- One jaw of a clip that feeds an implant's 1.3 mm lead down into the ear. The surgeon must see the lead through it.
- Datum: the lead's axis at wheel height; x toward the arm, y toward this jaw, z up.
- Wheel: 5.2 mm across, hub 4.2 mm long, axis along x at y = 2.75. Its pin runs from x = −3.6 to 4: 1.78 mm in front, 1.48 mm behind.
- Arm: shaft on the wheel's axis, 3.35 mm across from x = 8.7, inside a slit sleeve of 0.3 mm strip that is bonded in this jaw; 3.96 mm across from x = 13.15. A 1 × 4 mm cross pin holds it at x = 10.95, z = −1.75.
- Drive: a 0.6 mm torque cable on the same axis runs from the arm's hollow shaft through this jaw into the wheel's hollow pin, and turns the wheel.
- Hinge: 1.5 × 10 mm grooved pin, upright at x = 6.6, y = 0, fixed in this jaw. The other jaw's lugs lie at z = −6.35 to −5.15 and 3.15 to 4.35.
- Torsion spring on the hinge: 2.7 mm across, 3.9 mm tall, up to 16 N mm.
- Outlet at z = −27.2; the last 15 mm at most 5.5 mm thick.
- Wet. 1,500 a year.

Clear polycarbonate shows the lead, and a polished mould keeps it clear. Holes that need a true fit are finished afterwards: the pin's bearings are drilled to 1.85 and 1.55 mm, for 0.07 mm of play, and the arm's socket is reamed to 4 mm.

The jaw carries half of a 1.6 mm track and half of a guide that tapers from 5 to 3.5 mm. The track's edges are chamfered to centre the lead. Two backstops reach across the joint above and below the wheel and keep the lead out of the hinge.

The inner face stands back 0.05 mm at the hinge and 0.21 mm at the nose, so the spring presses on the lead and not on the other jaw. One hinge eye, from z = −5 to −1, fits between the other jaw's lugs and leaves the room above it for the spring. Between socket and inner face 0.7 mm of wall remains.

The model, in build123d:

```python
"""Drive half."""

import functools
import math
from bisect import bisect
from itertools import accumulate
from build123d import *

DRAFT = 1
LOW = (Align.CENTER, Align.CENTER, Align.MIN)
CABLE_WAY = 1
SPLIT, JAW_GAP = 0.05, 0.21
HEAD_FRONT = [(-3.9, -3.8, 3, 4.6, 3), (-3.5, -5, 3.9, 5.1, 3.2), (-2.6, -6, 4.45, 5.4, 3.6), (0, -6.5, 4.45, 5.5, 3.7), (4, -6.7, 4.3, 5.5, 3.5)]
IDLER_TAIL = [(7.7, -6.9, 4.15, 6.1, 3.6), (11.4, -5.9, 4.15, 7.3, 4), (13.3, -3.9, 4.15, 7.8, 4), (14.3, -1.6, 3.6, 7.9, 4)]
DRIVE_TAIL = [(7.7, -6.7, 4.15, 5.55, 3.4), (11.4, -5.6, 4.15, 5.6, 3.4), (13.5, -4.2, 4, 5.6, 3.4), (14.9, -3.2, 3.3, 5.6, 3.4)]
HEAD_TOP = 4.55
EAR_Y = (3.4, 4.9)
EAR = [(1.1, 3.2), (5.5, 7.8), (10.2, 9.8), (13.5, 8.3), (14.6, 4.6), (14.2, 2.2)]
DIMPLE_AT, DIMPLE_D, DIMPLE_DEPTH = (10, 7.3), 1.3, 0.2  # in each ear
GRIP_RIBS = [((8.1, -4.7), (10.1, -1.1), (9.7, 2.3)), ((9.8, -4.3), (11.5, -0.9), (11.1, 2.3)), ((11.4, -3.7), (12.9, -0.6), (12.5, 2.3))]
GRIP_RIB_WIDTH = 0.85
GUIDE_EXIT, GUIDE_NECK, GUIDE_D, GUIDE_TIP_D, TRACK_D, TRACK_LEAD_IN = -27.2, -8.2, 5, 3.5, 1.6, 0.25
GUIDE_BLEND = [(-10, 2, 1.7), (-8.8, 2.5, 2), (-7.8, 2.95, 2.25), (-7.1, 3.6, 2.45), (-6.6, 4.5, 2.6), (-6.2, 5.6, 2.7)]  # z, rear edge, half width
HEAD_FACE, PIN_RECESS_D, HINGE_RECESS_D = -3.8, 2.5, 2.3
WHEEL_Y = 2.75
WHEEL_WINDOW = 5.85
HUB_LENGTH = 4.2
AXLE_X = -3.6
AXLE_LENGTH = 7.6
AXLE_BORE = 1.55
JOURNAL_BORE = 1.85
HINGE_X = 6.6
HINGE_D = 1.5
KNUCKLE_R = 1.85
CLIP_OPEN = 24
LUG_Z, KNUCKLE_Z = ((-6.35, -5.15), (3.15, 4.35)), (-5, -1)
BACKSTOP_Z, BACKSTOP_THICKNESS, BACKSTOP_X, BACKSTOP_REACH = 3.5, 1.1, TRACK_D / 2 + 0.05, 2.2  # a lead laid against them lies in the track
SPRING_WIRE = 0.5
SPRING_R = 1.1
SPRING_LEG = 3
SPRING_Z = -0.7
FERRULE_X = 8.7
SOCKET_BORE = 4
SOCKET_CORED = 3.8
SOCKET_FLOOR = FERRULE_X - 0.15
ROLL_PIN_X = 10.95
ROLL_PIN_Z = -1.75
ROLL_PIN_D = 1
ROLL_PIN_LENGTH = 4


def arch(x, y0, y1, base, crown, n, rake):
    """Half a section across X, from y0 to y1 at base. n = 2 is an ellipse, 4 is boxy. Its sides and its plane lean for draft."""
    y, half, high = (y0 + y1) / 2, (y1 - y0) / 2, crown - base
    lean = math.tan(math.radians(1.5 * DRAFT)) * abs(high)
    turns = [k * math.pi / 400 for k in range(401)]
    rise = [math.sin(t) ** (2 / n) if 0 < k < 400 else 0 for k, t in enumerate(turns)]
    fine = [Vector(x + rake * abs(high) * r, y + (half - lean * r) * math.copysign(abs(math.cos(t)) ** (2 / n), math.cos(t)), base + high * r)
            for t, r in zip(turns, rise)]
    run = [0, *accumulate((b - a).length for a, b in zip(fine, fine[1:]))]
    spots = [(bisect(run, s := run[-1] * k / 14) - 1, s) for k in range(1, 14)]
    points = [fine[0], *(fine[i] + (fine[i + 1] - fine[i]) * ((s - run[i]) / (run[i + 1] - run[i])) for i, s in spots), fine[-1]]
    ways = [Vector(way * rake * abs(high), -lean, way * high).normalized() * (run[-1] / 14) for way in (1, -1)]
    return Wire([Edge.make_spline(points, ways, parameters=list(range(15)), scale=False), Edge.make_line(points[-1], points[0])])


def even(rows, count):
    """Rows at even steps, on curves that pass through the given ones and never overshoot them."""
    steps = [math.hypot(b[0] - a[0], max(abs(v - u) for u, v in zip(a[1:], b[1:]))) for a, b in zip(rows, rows[1:])]
    rates = [[(v - u) / h for u, v in zip(a, b)] for a, b, h in zip(rows, rows[1:], steps)]
    slopes = [rates[0], *([2 * p * q / (p + q) if p * q > 0 else 0 for p, q in zip(a, b)] for a, b in zip(rates, rates[1:])), rates[-1]]
    out = []
    for i in range(count):
        s, k = i * sum(steps) / (count - 1), 0
        while k < len(steps) - 1 and s > steps[k]:
            s, k = s - steps[k], k + 1
        t, h = s / steps[k], steps[k]
        out.append([(1 + 2 * t) * (1 - t) ** 2 * a + t * (1 - t) ** 2 * h * p + t * t * (3 - 2 * t) * b + t * t * (t - 1) * h * q
                    for a, b, p, q in zip(rows[k], rows[k + 1], slopes[k], slopes[k + 1])])
    return out


def half_body(rows, at=Plane.XY):
    """A smooth solid through rows of (x, y0, y1, base, crown, n), with draft on its end faces."""
    rake, last = math.tan(math.radians(2 * DRAFT)), len(rows) - 1
    return Solid.make_loft([at * arch(*row, rake * (1 - 2 * k / last)) for k, row in enumerate(rows)])


def between(points, x):
    k = min(max(bisect([p[0] for p in points], x), 1), len(points) - 1)
    (x0, a), (x1, b) = points[k - 1], points[k]
    return a + (b - a) * (x - x0) / (x1 - x0)


def turned(outline):
    """A solid of revolution about Z from points (radius, z)."""
    with BuildPart() as solid:
        with BuildSketch(Plane.XZ):
            with BuildLine():
                Polyline(*outline, close=True)
            make_face()
        revolve(axis=Axis.Z)
    return solid.part


def prism(plane, outline, amount, taper=0):
    """An outline drawn out along the plane's z, narrowing by the taper angle."""
    points = [Vector(p) for p in outline]
    hand = math.copysign(1, sum(a.cross(b).Z for a, b in zip(points, points[1:] + points[:1])))
    normals = [Vector(0, 0, hand).cross(b - a).normalized() for a, b in zip(points, points[1:] + points[:1])]
    inset = amount * math.tan(math.radians(taper))
    far = [p + (m + n) * (inset / (1 + m.dot(n))) + Vector(0, 0, amount) for p, m, n in zip(points, normals[-1:] + normals, normals)]
    if not taper:
        return plane * Solid.extrude(Face(Wire.make_polygon(points)), (0, 0, amount))
    return plane * Solid.make_loft([Wire.make_polygon(points), Wire.make_polygon(far)], ruled=True)


def drill_hole(plane, d, depth):
    """The room of a drilled hole, from the plane's origin along its z, with the drill's point."""
    return plane * turned([(0, -1), (d / 2, -1), (d / 2, depth), (0, depth + 0.3 * d)])


ALONG_X = Location((0, 0, 0), (0, 90, 0))  # lays a turned piece's z along x


def guide():
    with BuildPart() as cone:
        with BuildSketch(Plane.YZ):
            with BuildLine():
                neck, tip = (GUIDE_D / 2, GUIDE_NECK), (GUIDE_TIP_D / 2, GUIDE_EXIT)
                flare = (GUIDE_D / 2 + 0.8, GUIDE_NECK + 2.6)
                Polyline(flare, (0, GUIDE_NECK + 4), (0, GUIDE_EXIT), tip, neck)
                TangentArc(neck, flare, tangent=Vector(neck) - Vector(tip))
            make_face()
        revolve(axis=Axis.Z)
    return cone.part


def guide_blend():
    """Runs the guide's back into the head's underside."""
    with BuildPart() as blend:
        for z, rear, half in GUIDE_BLEND:
            with BuildSketch(Plane.XY.offset(z)):
                with Locations(((rear - GUIDE_BLEND[0][1]) / 2, 0)):
                    Ellipse((rear + GUIDE_BLEND[0][1]) / 2, half)
        loft()
    return blend.part


def ear():
    with BuildPart() as plate:
        for y, inset in ((-0.4, 0), (EAR_Y[1], 0.2)):
            with BuildSketch(Plane.XZ.offset(y)):
                with BuildLine():
                    points = [Vector(p) + (Vector(9, 4) - Vector(p)).normalized() * inset for p in EAR]
                    Spline(*points)
                    Polyline(points[-1], (8, 1 + inset), points[0])
                make_face()
        loft(ruled=True)
        fillet(plate.faces().sort_by(Axis.Y)[0].edges().sort_by(SortBy.LENGTH)[-1], 0.5)
        with Locations(Plane.XZ.offset(EAR_Y[1] - DIMPLE_DEPTH) * Pos(*DIMPLE_AT)):
            Cone(DIMPLE_D / 2 - DIMPLE_DEPTH, DIMPLE_D / 2 + DIMPLE_DEPTH, 2 * DIMPLE_DEPTH, align=LOW, mode=Mode.SUBTRACT)
    return plate.part


@functools.cache
def head_outside(drive):
    """Body, ear, whole guide and finger ribs, with the wheel's window."""
    body = half_body([(x, z0, z1, -0.5, wide, n) for x, z0, z1, wide, n in even(HEAD_FRONT + (DRIVE_TAIL if drive else IDLER_TAIL), 26)], Plane.XZ)
    with BuildPart(mode=Mode.PRIVATE) as ribs:
        with BuildSketch(Plane.XZ.offset(3)):
            for points in GRIP_RIBS:
                with BuildLine(mode=Mode.PRIVATE) as rib:
                    ThreePointArc(*points)
                SlotArc(rib.line.edge(), GRIP_RIB_WIDTH)
        extrude(amount=6, taper=2 * DRAFT)
        add(Pos(0, -0.35, 0) * body, mode=Mode.INTERSECT)
    with BuildPart() as half:
        add([body, guide(), ear(), ribs.part])
        add(guide_blend())
        with BuildSketch(Plane.XZ.offset(-1)):
            RectangleRounded(HUB_LENGTH + 0.2, WHEEL_WINDOW, 0.4)
        extrude(amount=8, taper=-0.6 * DRAFT, mode=Mode.SUBTRACT)
    return half.part


def hinge_pocket(radius, z0, z1):
    """Room about the hinge, open to the inner face."""
    with BuildPart() as pocket:
        with BuildSketch(Plane.XY.offset(z0)):
            with Locations((HINGE_X, 1)):
                SlotCenterToCenter(2, 2 * radius, rotation=90)
        extrude(amount=z1 - z0)
    return pocket.part


def swung(x, y):
    """A point of the idler half, given about the hinge as it lies with the clip open."""
    p = Vector(x, y).rotate(Axis.Z, -CLIP_OPEN)
    return HINGE_X + p.X, p.Y


def jaw_face(x):
    """The y of a half's inner face ahead of the hinge."""
    return -between([(HEAD_FRONT[0][0], JAW_GAP), (HINGE_X, SPLIT)], x)


@functools.cache
def head_inside(drive):
    """All that the mould's core takes from a half: inner face, track, forceps notch and the room for hinge and spring."""
    clear, seat, top = KNUCKLE_R + 0.25, SPRING_R + SPRING_WIRE / 2, LUG_Z[1][0] - 0.15
    with BuildPart() as room:
        add(prism(Plane.XY.offset(-50), [(-40, -JAW_GAP), (HEAD_FRONT[0][0], -JAW_GAP), (HINGE_X, -SPLIT), (40, -SPLIT), (40, 30), (-40, 30)], 100))
        add(prism(Plane.YZ.offset(-40), [(1, HEAD_TOP - 0.03), (-EAR_Y[0], HEAD_TOP + 0.1), (-EAR_Y[0], 50), (1, 50)], 80))
        r = TRACK_D / 2
        add(Rot(0, 0, 90) * turned([(0, GUIDE_EXIT - 2), (r, GUIDE_EXIT - 2), (r, -3.9), (r + 0.3, -2.7), (r + 0.3, 2.7), (r + 0.1, 3.2), (r + 0.55, HEAD_TOP + 0.3), (0, HEAD_TOP + 0.3)]))
        mouth, face = r + TRACK_LEAD_IN, jaw_face(0)  # the track's edges are chamfered, and centre the lead as the clip shuts
        add(prism(Plane.XY.offset(GUIDE_EXIT - 2), [(mouth + 0.2, face + 0.2), (mouth - 0.5, face - 0.5), (0.5 - mouth, face - 0.5), (-mouth - 0.2, face + 0.2)], 2 - GUIDE_EXIT - 2.7))
        add(prism(Plane.XZ.offset(-0.5), [(-5, -5.9), (-0.3, -7.1), (-0.3, -8.9), (-5, -10.6)], 1.1, 5))
        if drive:
            add([hinge_pocket(clear, -9, KNUCKLE_Z[0]), hinge_pocket(clear, top, 6), hinge_pocket(seat + 0.2, KNUCKLE_Z[1], top)])
            with Locations((HINGE_X, 1, top)):  # spring leg
                Box(SPRING_LEG + 0.3, seat + 1, 0.8, align=(Align.MIN, Align.MAX, Align.MAX))
        else:
            add(hinge_pocket(clear, LUG_Z[0][1], LUG_Z[1][0]))
            heel = swung(4.3, SPLIT)  # meets the drive half when the clip is open
            add(prism(Plane.XY.offset(-9), [swung(0, SPLIT), heel, (heel[0] + 0.6, -EAR_Y[0] + 0.1), (20, -EAR_Y[0] + 0.1), (20, 1), (HINGE_X, 1)], 14))
            add(prism(Plane.XY.offset(SPRING_Z - 0.5), [swung(0, -seat), swung(SPRING_LEG + 0.3, -seat), (swung(SPRING_LEG + 0.3, -seat)[0], 0), (HINGE_X, 0)], 1))
            front, floor = BACKSTOP_X - 0.15, -BACKSTOP_REACH - 0.35
            for low, high in ((2.5, HEAD_TOP + 0.3), (-BACKSTOP_Z - BACKSTOP_THICKNESS / 2 - 0.15, -2.5)):  # room for the backstops
                add(prism(Plane.XY.offset(low), [(front, 1), (front, floor), (2.8, floor), (3.7, 0), (3.7, 1)], high - low))
            with BuildPart(mode=Mode.PRIVATE) as hollow:  # cores out the finger pad
                add(prism(Plane.XZ, [(8.9, -4.3), (10.8, -3.7), (13, -1.2), (13, 2.6), (11.4, 2.6), (11.4, -1.3), (8.9, -1.9)], 7, DRAFT))
                split(bisect_by=Plane((8.9, -4.3, 0), z_dir=(0.36, 1, 0)), keep=Keep.TOP)
            add(hollow.part)
    return room.part


def head_knuckles(drive):
    """What stands out of a half's inner face: hinge eyes, and the backstops that keep the lead out of the hinge."""
    with BuildPart() as eyes:
        for z0, z1 in [KNUCKLE_Z] if drive else LUG_Z:
            with BuildSketch(Plane.XY.offset(z0)):
                with Locations((HINGE_X, 0)):
                    Circle(KNUCKLE_R)
                    Rectangle(2 * KNUCKLE_R, 0.9, align=(Align.CENTER, Align.MAX))
            extrude(amount=z1 - z0)
        for z in (BACKSTOP_Z, -BACKSTOP_Z) if drive else ():
            tip = HINGE_X - math.sqrt((HINGE_X - BACKSTOP_X) ** 2 - BACKSTOP_REACH ** 2)
            outline = [(BACKSTOP_X, 0), (BACKSTOP_X, -1.2), (3.5, -1.2), (3.5, jaw_face(3.5)), (2.7, BACKSTOP_REACH), (tip, BACKSTOP_REACH)]
            add(prism(Plane.XY.offset(z - BACKSTOP_THICKNESS / 2), outline, BACKSTOP_THICKNESS))
    return eyes.part


def roll_socket(bore=SOCKET_BORE, reach=3):
    """Bore for the arm's ferrule and the way on to the wheel's pin, about the origin along X."""
    r, floor, mouth, lead_in = bore / 2, SOCKET_FLOOR, DRIVE_TAIL[-1][0], SOCKET_BORE / 2 + 0.2
    return ALONG_X * turned([(0, AXLE_X + AXLE_LENGTH), (CABLE_WAY / 2, AXLE_X + AXLE_LENGTH), (CABLE_WAY / 2 + 0.04, floor - 0.3 * (SOCKET_CORED - CABLE_WAY)), (r, floor),
                             (r, mouth - 0.5 - 1.25 * (SOCKET_BORE - bore)), (lead_in, mouth), (lead_in, mouth + reach), (0, mouth + reach)])


drive = True

with BuildPart() as half:
    add(head_outside(drive))
    add(head_inside(drive), mode=Mode.SUBTRACT)
    add(head_knuckles(drive))
    if drive:
        add(Pos(0, -WHEEL_Y, 0) * roll_socket(), mode=Mode.SUBTRACT)
        add(drill_hole(Plane((ROLL_PIN_X, 0, ROLL_PIN_Z), z_dir=(0, -1, 0)), ROLL_PIN_D, WHEEL_Y + ROLL_PIN_LENGTH / 2), mode=Mode.SUBTRACT)
    with Locations(Pos(HEAD_FACE, -WHEEL_Y, 0) * ALONG_X):  # recess and front bearing of the wheel's pin
        r, recess = JOURNAL_BORE / 2, PIN_RECESS_D / 2
        add(turned([(0, -1), (recess, -1), (recess, 0), (r, recess - r), (r, 2), (0, 2)]), mode=Mode.SUBTRACT)
    add(drill_hole(Plane((AXLE_X, -WHEEL_Y, 0), z_dir=(1, 0, 0)), AXLE_BORE, AXLE_LENGTH), mode=Mode.SUBTRACT)
    with Locations((HINGE_X, 0, 0)):  # the pin's grooves grip the drive half; the idler half runs on its ends
        Cylinder(HINGE_D / 2 + (0 if drive else 0.05), 16, mode=Mode.SUBTRACT)
        if not drive:
            with Locations((0, 0, LUG_Z[1][1] - HINGE_RECESS_D / 2)):
                Cone(0, HINGE_RECESS_D / 2 + 0.4, HINGE_RECESS_D / 2 + 0.4, align=LOW, mode=Mode.SUBTRACT)
    if drive:
        mirror(about=Plane.XZ, mode=Mode.REPLACE)

result = half.part
```
